Design the block that carries strong acids and ultrapure water through a hand shut-off valve, at 3 bar and 5 to 90 °C, passing 10 l/min at 1 bar drop; 5,000 are needed a year. Heights are from its underside: a base lies at 0 and a bonnet at 32 mm, both 30 mm square and drawn together by four M3 screws on a 21 mm square; a PTFE diaphragm's flat poppet, 10.5 mm wide with a 6 mm cone 2 mm long beneath, closes at 17 under 73 to 130 N and lifts 2.1, while its rim rests at 29, with a tongue 1.5 mm deep between 20.32 and 23.08 mm diameter and a 17.9 mm skirt of the same depth. On the rim, 1.5 mm thick, lies an O-ring of 19 x 2 mm, 23 mm outside, which the bonnet squeezes to 1.5 mm. Tubes of 12.7 x 9.5 mm arrive from opposite sides, up to 12 mm apart in height, with flares that slip 10 mm over a 12.7 mm nose, seal on a 45° cone and are held by 3/4-20 UNEF nuts.

The acids call for a fluoropolymer, and PTFE can't be injected, so the block is milled and its spigots turned. Every bore is straight and reachable from outside: the inlet runs at 10.5 mm height, the outlet at 19.5.

An 8 mm riser gives 50 mm², matched by the ring gap at 2.1 mm lift. Around it stands a ring seat with a land from 8 to 10 mm diameter. That is 28 mm², so 73 N gives 2.6 MPa and 130 N gives 4.6 MPa. The outlet bore starts 6 mm from the centre, clear of the 11 mm seat, and dips 0.5 mm below the chamber's floor so that the chamber drains.

The groove, 20.4 to 23 mm in diameter, grips the tongue by 0.04 mm on each flank; at 1.7 mm deep it stays clear of the tongue's end. A 1.65 mm wall remains between groove and screw holes. Each thread ends in a 17.2 mm relief, so the tool can run out before the body's face.

The part in FreeCAD (millimetres):

```python
"""Body."""

import FreeCAD as App
import Part
from FreeCAD import Vector
from math import radians, tan

WIDTH, BEVEL = 30, 1
BODY_H = 32
INLET_Z, OUTLET_Z = 10.5, 19.5  # A runs in under the seat, B leaves from above it
TUBE_D, TUBE_BORE = 12.7, 9.5
PORT_THREAD = 19.05
RELIEF_D, THREAD_START = 17.2, 17
THREAD_END, THREAD_LEAD = 25, 0.9
NOSE_END, NOSE_LEAD = 35, 1.2  # takes a flare 10 deep, and seals on its 45 degree cone
SCREW_SQUARE = 21
SCREW_HOLE = 3.4
ORIFICE, OUTLET_END = 8, 6
CHAMBER_D, FLOOR_Z = 18, 16
SEAT_D, SEAT_Z, SEAT_LAND = 11, 17, 1
RIM_D, LEDGE_Z = 23, 29
GROOVE_W, GROOVE_H = 1.3, 1.7
LEAD_IN = 0.3  # on the edge that the tongue and the O-ring pass
CORNERS = [(i * SCREW_SQUARE / 2, j * SCREW_SQUARE / 2) for i, j in ((-1, -1), (1, -1), (1, 1), (-1, 1))]
PORTS = [(-1, INLET_Z), (1, OUTLET_Z)]


def square():
    """The bevelled outline that base, body and bonnet share."""
    a = WIDTH / 2
    b = a - BEVEL
    points = [(a, -b), (a, b), (b, a), (-b, a), (-a, b), (-a, -b), (-b, -a), (b, -a)]
    return Part.Face(Part.makePolygon([Vector(x, y, 0) for x, y in points + points[:1]]))


def turned(*points):
    """A solid of revolution about Z from (diameter, z) points."""
    outline = [Vector(d / 2, 0, z) for d, z in points]
    profile = Part.Face(Part.makePolygon(outline + outline[:1]))
    return profile.revolve(Vector(0, 0, 0), Vector(0, 0, 1), 360)


def drill_point(d, angle=118):
    return d / 2 / tan(radians(angle / 2))


face = WIDTH / 2
spigot = turned((0, face), (RELIEF_D, face), (RELIEF_D, THREAD_START), (PORT_THREAD, THREAD_START),
                (PORT_THREAD, THREAD_END - THREAD_LEAD), (PORT_THREAD - 2 * THREAD_LEAD, THREAD_END), (TUBE_D, THREAD_END),
                (TUBE_D, NOSE_END - NOSE_LEAD), (TUBE_D - 2 * NOSE_LEAD, NOSE_END), (0, NOSE_END))
body = square().extrude(Vector(0, 0, BODY_H))

seat_top = ORIFICE + 2 * SEAT_LAND
seat_bevel = (SEAT_D - seat_top) / 2
groove_d = RIM_D - 2 * GROOVE_W
body = body.cut(turned(
    (0, SEAT_Z), (seat_top, SEAT_Z), (SEAT_D, SEAT_Z - seat_bevel), (SEAT_D, FLOOR_Z),  # chamber and ring seat
    (CHAMBER_D, FLOOR_Z), (CHAMBER_D, LEDGE_Z),
    (groove_d, LEDGE_Z), (groove_d, LEDGE_Z - GROOVE_H), (RIM_D, LEDGE_Z - GROOVE_H),  # groove for the diaphragm's tongue
    (RIM_D, BODY_H - LEAD_IN), (RIM_D + 2 * LEAD_IN, BODY_H), (0, BODY_H)))

# riser, with a round elbow
body = body.cut(Part.makeCylinder(ORIFICE / 2, BODY_H, Vector(0, 0, INLET_Z)))
body = body.cut(Part.makeSphere(ORIFICE / 2, Vector(0, 0, INLET_Z)))

for (side, z), end in zip(PORTS, (0, OUTLET_END)):
    # half a turn about the diagonal lays the Z axis along X
    place = App.Placement(Vector(0, 0, z), App.Rotation(Vector(side, 0, 1), 180)).toMatrix()
    bore = turned((0, end), (ORIFICE, end), (ORIFICE, face - drill_point(TUBE_BORE - ORIFICE)), (TUBE_BORE, face),
                  (TUBE_BORE, NOSE_END), (0, NOSE_END))
    body = body.fuse(spigot.transformed(place)).removeSplitter()
    body = body.cut(bore.transformed(place))

for x, y in CORNERS:
    body = body.cut(Part.makeCylinder(SCREW_HOLE / 2, BODY_H, Vector(x, y, 0)))

result = body
Part.show(result)
```
